- Locates six batteries on the floor of a tracked vehicle's hull.
- Datum: centre of the pack, on the hull floor; x across the vehicle, y along it.
- Each battery is 77 mm in x, 267 in y and 170 high, and weighs 9.8 kg. They stand side by side, 462 mm in all, on a 3 mm pad.
- Foam strips squeezed to 4 mm fill the gap at both ends of the batteries, centred 24 mm above the floor.
- A separate hold-down stops them in x and from above. Its feet stand on the tray and share four M6 studs, which rise from the floor at (±264, ±20).
- Cross tubes limit the room to y ±185. In x there is room to ±350.
- Load: 1 g along y, about 580 N.
- Must lift out from above. 150 a year.

The tray only has to stop the batteries along y, so it needs two lips and no end walls. It is 2 mm S235, laser cut and folded up along both long edges. Open ends also leave the hold-down's feet a flat place to stand.

Between the lips there is 275 mm: the 267 mm battery plus 4 mm of squeezed foam at each end. Outside it measures 279 mm, well clear of the cross tubes. It is 560 mm long, so the studs sit 16 mm inside its ends.

The lips are 40 mm high and cover the whole foam strip. With 580 N acting 24 mm up, a lip 560 mm long and 2 mm thick bends to about 37 MPa.

The four holes are 8 mm for M6 studs, so that the tray drops over them even if the studs stand a little off. Powder coating protects the steel.

The part in CadQuery (millimetres):

```python
"""Battery tray."""

import cadquery as cq

SIDES = (1, -1)  # right, left
battery_size = (77, 267, 170)
battery_pitch = 77
battery_count = 6
pack_w = battery_count * battery_pitch
pack_play = 4
tray_t = 2
tray_l = 560
tray_h = 40
tray_w = battery_size[1] + 2 * (pack_play + tray_t)
strap_t = 3
strap_half = pack_w / 2 + strap_t + pack_play
foot_hole = 8
tray_studs = [(a * (strap_half + 26), b * 20) for a in SIDES for b in SIDES]


def round_bottomed(width, r):
    """A block of the tray's length and height, its long bottom edges rounded to r."""
    return (
        cq.Workplane("XY")
        .box(tray_l, width, tray_h, centered=(True, True, False))
        .edges("|X and <Z")
        .fillet(r)
    )


inside = round_bottomed(tray_w - 2 * tray_t, tray_t).translate((0, 0, tray_t))

result = (
    round_bottomed(tray_w, 2 * tray_t)
    .cut(inside)
    .copyWorkplane(cq.Workplane("XY", origin=(0, 0, tray_t)))
    .pushPoints(tray_studs)
    .hole(foot_hole)
)
```
